- Lifts and lowers a gate valve's wedge by 102 mm. It slides and never turns; a nut turning at fixed height drives it.
- Datum: the O-ring's seat on the wedge nut, z up, valve shut.
- Wedge nut: M18x1.5 thread from z = −20 to −4, plain 18.4 mm bore to z = 0; 5 mm cross pin at z = −8.5.
- Neck bush: 18.4 mm bore.
- Packing: 18 mm bore, at z = 113 to 133; 102 mm lower on the stem when open.
- Driving nut: engages z = 269 to 301 shut, 167 to 199 open.
- Clockwise at the wheel shuts; 30 turns at most; must hold its position when greased (friction 0.10 to 0.15).
- 14 kN of thrust, 27 N m of twist.
- Wet, some sand; the upper end shows in the open.
- 4,000 a year.

One 18 mm diameter serves bush, packing and both threads, so the stem is turned from ground 420 stainless bar and the bar's own skin is the sealing surface.

The drive thread is Tr18x4: 25.5 turns for the stroke. Its lead angle of 4.55° lies under the lowest friction angle, 5.9°, so it holds. It is left-hand because the nut turns and the stem doesn't; that makes clockwise shut.

Thread covers the top 152 mm, from z = 165 to 317, and so fills the nut at both ends of travel. Below it the stem is smooth to z = 158, well above the packing's top at 133, and no thread ever reaches the braid.

A 6 mm relief, 13.3 mm across, gives the tool its run-out; it sees 14,000 / 139 = 101 MPa, plus 58 MPa of shear from the twist. Over the 267 mm between the two nuts that diameter would buckle at about 42 kN. A centre hole in the top supports the bar while the thread is cut.

The model, in CadQuery:

```python
"""Stem."""

from math import radians, tan
import cadquery as cq

BLOCK_Z = 61
BLOCK_H = 22
NECK_D = 28
FOOT_L = 19
FOOT_BEVEL = 1.2
PIN_D = 5
PIN_Z = 11.5
ORING_DEPTH = 2
STEM_D = 18
LEAD = 4
ROOT_D = 13.5
THREAD_TIP = 1.4
THREAD_ANGLE = 30
STEM_Z, STEM_L, THREAD_L, RELIEF_W, RELIEF_D = BLOCK_Z + BLOCK_H - ORING_DEPTH, 317, 152, 6, 13.3  # lower end of the thread
CENTRE_D, CENTRE_L, CENTRE_SINK = 3, 6, 6.5


def thread_groove(root, crest, last, turns):
    """The turns of a left-hand trapezoidal groove, downward from where its middle crosses +X at z = last."""
    over = crest + (0.3 if crest > root else -0.3)
    mouth = THREAD_TIP / 2 + abs(over - root) * tan(radians(THREAD_ANGLE / 2))
    helix = cq.Wire.makeHelix(LEAD, LEAD, root, lefthand=True)
    turn = (
        cq.Workplane("XZ")
        .polyline([(root, -THREAD_TIP / 2), (over, -mouth), (over, mouth), (root, THREAD_TIP / 2)])
        .close()
        .sweep(helix, isFrenet=True)
    )
    return [turn.translate((0, 0, last - n * LEAD)) for n in range(turns)]


r, relief, start = STEM_D / 2, RELIEF_D / 2, STEM_L - THREAD_L
stem = (
    cq.Workplane("XZ")
    .polyline([
        (0, -FOOT_L), (r - FOOT_BEVEL, -FOOT_L), (r, FOOT_BEVEL - FOOT_L), (r, start - RELIEF_W - 1), (r - 1, start - RELIEF_W),
        (relief, start - RELIEF_W), (relief, start), (r, start), (r, STEM_L - 1), (r - 1, STEM_L),
        (CENTRE_SINK / 2, STEM_L), (CENTRE_D / 2, STEM_L - 3), (CENTRE_D / 2, STEM_L - CENTRE_L), (0, STEM_L - CENTRE_L),
    ])
    .close()
    .revolve(360, (0, 0, 0), (0, 1, 0))
)
pin_hole = (
    cq.Workplane("YZ", origin=(0, 0, PIN_Z + BLOCK_Z - STEM_Z))
    .circle(PIN_D / 2)
    .extrude(NECK_D / 2, both=True)
)
stem = stem.cut(pin_hole)
for turn in thread_groove(ROOT_D / 2, r, STEM_L, THREAD_L // LEAD + 2):
    stem = stem.cut(turn)

result = stem
```
